Design the upper closing plate of an 800 A busway duct. Five plug-in outlets sit on it, and the duct is the earth conductor. Origin: duct axis, mid-length; x across, y along; mm.

- Rests at z 42.5 on side rails, y ±1434, flat from |x| 63 to 76.5. Rivets of 5: |x| 68.5, 37 a side, pitch 75 about the middle. A fault pulls each side outward with 23.5 N/mm.
- Liners below have 45° ridges at x -30, -10 and 10, rising from z 38 to 42.5, 4.9 wide on top, and a foot at x 30, 2.5 wide, that reaches as high. Their heat must pass into the plate.
- Clamp screws: M6 at x ±54, y ±1399.
- Outlets: pitch 609.6 about the middle. From each centre: M4 screws at (±52, ±68); wells, earth blade and the plug's earth jaws round it pass through within x -42.5 to 39, y ±60; earth contact's M6 screws at (49, -1) and (49, -19).
- Steel stays 14 from bare bars, which reach x -33.2, y ±54.
- Plug push: 400 N.
- 1,000 a year.

Closing the duct, drawing heat from the liners and letting five outlets reach the bars are this plate's tasks. It is 1.5 mm DC01, punched, ribbed and tapped on a turret, then painted. The earth contacts' seats and the strips that lie on the rails are masked, since fault current must cross there from bare steel. Soft steel stretches into the ribs, and the same tools repeat along the length.

Ribs 4 deep stand at a pitch of 20, between the liners' ridges. Their 45° flanks lie close to the ridges, to take up heat. They stop 105 from each outlet's centre, which leaves flat steel round its screws.

Each window is 88 x 140 and sits 4 to the left. That leaves 14.8 to the outer bar and 4.6 of steel beside the earth contact's nut holes. Centred, it would leave 10.8 and 0.6.

The M4 threads run through collars drawn 1.5 inward: 3 mm of thread, about four turns, where the bare sheet gives two. The earth contact's holes take clinch nuts, as nobody can hold a nut inside.

Rivet holes lie 8 from the edge; a fault pulls each with 23.5 x 75 = 1.8 kN.

The model, in build123d:

```python
"""Top plate."""

import functools
from build123d import *

SECTION = 3048  # from joint bolt to joint bolt
OUTLETS = 5
OUTLET_PITCH = SECTION / OUTLETS
OUTLET_YS = [(k - (OUTLETS - 1) / 2) * OUTLET_PITCH for k in range(OUTLETS)]  # from the section's middle
THIN = 1.5  # housing sheet; mild steel is folded to an inside radius of one thickness
CLEAR_M6 = 6.6
CLINCH_M6 = 8.7
BAR_H = 80
BAR_PITCH = 20
WRAP = 1  # glass and polyester tape, class B
LINER = 1.5  # glass-polyester between a bar's edge and the steel, class B
DUCT_W = 162
ROLL_R = 3  # inside radius of the roll-formed side channels
PLATE_Z = BAR_H / 2 + WRAP + LINER  # inner face of top and bottom plate
DECK_Z = PLATE_Z + THIN
PLATE_W = DUCT_W - 2 * (THIN + ROLL_R)
HOUSING_SETBACK = 90
HOUSING_L = SECTION - 2 * HOUSING_SETBACK
RIB_XS = [k * BAR_PITCH for k in range(-2, 3)]
RIB_H, RIB_TOP, RIB_R = 4, 7, 2  # their flanks lie close on the liners, for the heat; where they touch, the plate gives
RIB_BASE = RIB_TOP + 2 * RIB_H
LAND = 210  # plain length round an outlet
RIB_MARGIN = 10
SEAM_X, SEAM_PITCH, SEAM_RIVETS = 68.5, 75, 37  # a fault pulls each rivet with 1.8 kN toward the plate's edge, which bears 2.6
SEAM_HOLE = 5.2
SEAM_YS = [(k - (SEAM_RIVETS - 1) / 2) * SEAM_PITCH for k in range(SEAM_RIVETS)]
WINDOW_W, WINDOW_L, WINDOW_R, WINDOW_X = 88, 140, 10, -4  # keeps the steel 14 from the bare contacts
CLAMP_Y, CLAMP_X = 125, 54  # from the joint bolt
BASE_SCREW_X = 52
BASE_SCREW_Y = 68
BASE_THREAD = 4
BASE_COLLAR_H = 1.5
STAB_FOOT_Y = -10
STAB_SCREW_X = 49
STAB_SCREW_PITCH = 18
LOW = (Align.CENTER, Align.CENTER, Align.MIN)
HIGH = (Align.CENTER, Align.CENTER, Align.MAX)
SIDES = (-1, 1)


def drill(plane, spots, diameter, depth):
    """Holes square to the plane, reaching depth to both sides of it."""
    with BuildSketch(plane) as holes:
        with Locations(*spots):
            Circle(diameter / 2)
    extrude(holes.sketch, depth, both=True, mode=Mode.SUBTRACT)


def pad(z, centre, width, length, radius):
    """A level rectangle with round corners."""
    with BuildSketch(Plane.XY.offset(z)) as outline:
        with Locations(centre):
            RectangleRounded(width, length, radius)
    return outline.sketch


RIB_FIELDS = list(zip([-HOUSING_L / 2 + RIB_MARGIN] + [y + LAND / 2 for y in OUTLET_YS], [y - LAND / 2 for y in OUTLET_YS] + [HOUSING_L / 2 - RIB_MARGIN]))
BASE_SCREWS = [(sx * BASE_SCREW_X, sy * BASE_SCREW_Y) for sx in SIDES for sy in SIDES]
OUTLET_SCREWS = [(x, y + middle) for middle in OUTLET_YS for x, y in BASE_SCREWS]
STAB_SCREWS = [(STAB_SCREW_X, STAB_FOOT_Y + s * STAB_SCREW_PITCH / 2) for s in SIDES]
STAB_NUTS = [(x, y + middle) for middle in OUTLET_YS for x, y in STAB_SCREWS]
SECTION_CLAMP_YS = [s * (SECTION / 2 - CLAMP_Y) for s in SIDES]


def ribbed_plate(start, end, fields, seam_ys, clamp_ys):
    """Ribs pressed in over each field form grooves, which seat the liner's ridge over each bar and take up its heat."""
    with BuildPart() as plate:
        with Locations((0, (start + end) / 2, PLATE_Z)):
            Box(PLATE_W, end - start, THIN, align=LOW)
        for z, mode in ((PLATE_Z, Mode.ADD), (DECK_Z, Mode.SUBTRACT)):
            with BuildSketch(Plane.XY.offset(z)):
                for first, last in fields:
                    with Locations(*[(x, (first + last) / 2) for x in RIB_XS]):
                        RectangleRounded(RIB_BASE, last - first, RIB_R + RIB_H)
            extrude(amount=-RIB_H, taper=45, mode=mode)
        drill(Plane.XY.offset(DECK_Z), [(s * SEAM_X, y) for s in SIDES for y in seam_ys], SEAM_HOLE, THIN)
        drill(Plane.XY.offset(DECK_Z), [(s * CLAMP_X, y) for s in SIDES for y in clamp_ys], CLEAR_M6, THIN)
    return plate.part


@functools.cache
def make_bottom_plate():
    return ribbed_plate(-HOUSING_L / 2, HOUSING_L / 2, RIB_FIELDS, SEAM_YS, SECTION_CLAMP_YS)


with BuildPart() as plate:
    add(make_bottom_plate())
    for y in OUTLET_YS:
        extrude(pad(PLATE_Z, (WINDOW_X, y), WINDOW_W, WINDOW_L, WINDOW_R), THIN, mode=Mode.SUBTRACT)
    with Locations(*[(x, y, PLATE_Z) for x, y in OUTLET_SCREWS]):
        Cylinder((BASE_THREAD + THIN) / 2, BASE_COLLAR_H, align=HIGH)
    drill(Plane.XY.offset(DECK_Z), OUTLET_SCREWS, BASE_THREAD, THIN + BASE_COLLAR_H)
    drill(Plane.XY.offset(DECK_Z), STAB_NUTS, CLINCH_M6, THIN)

result = plate.part
```
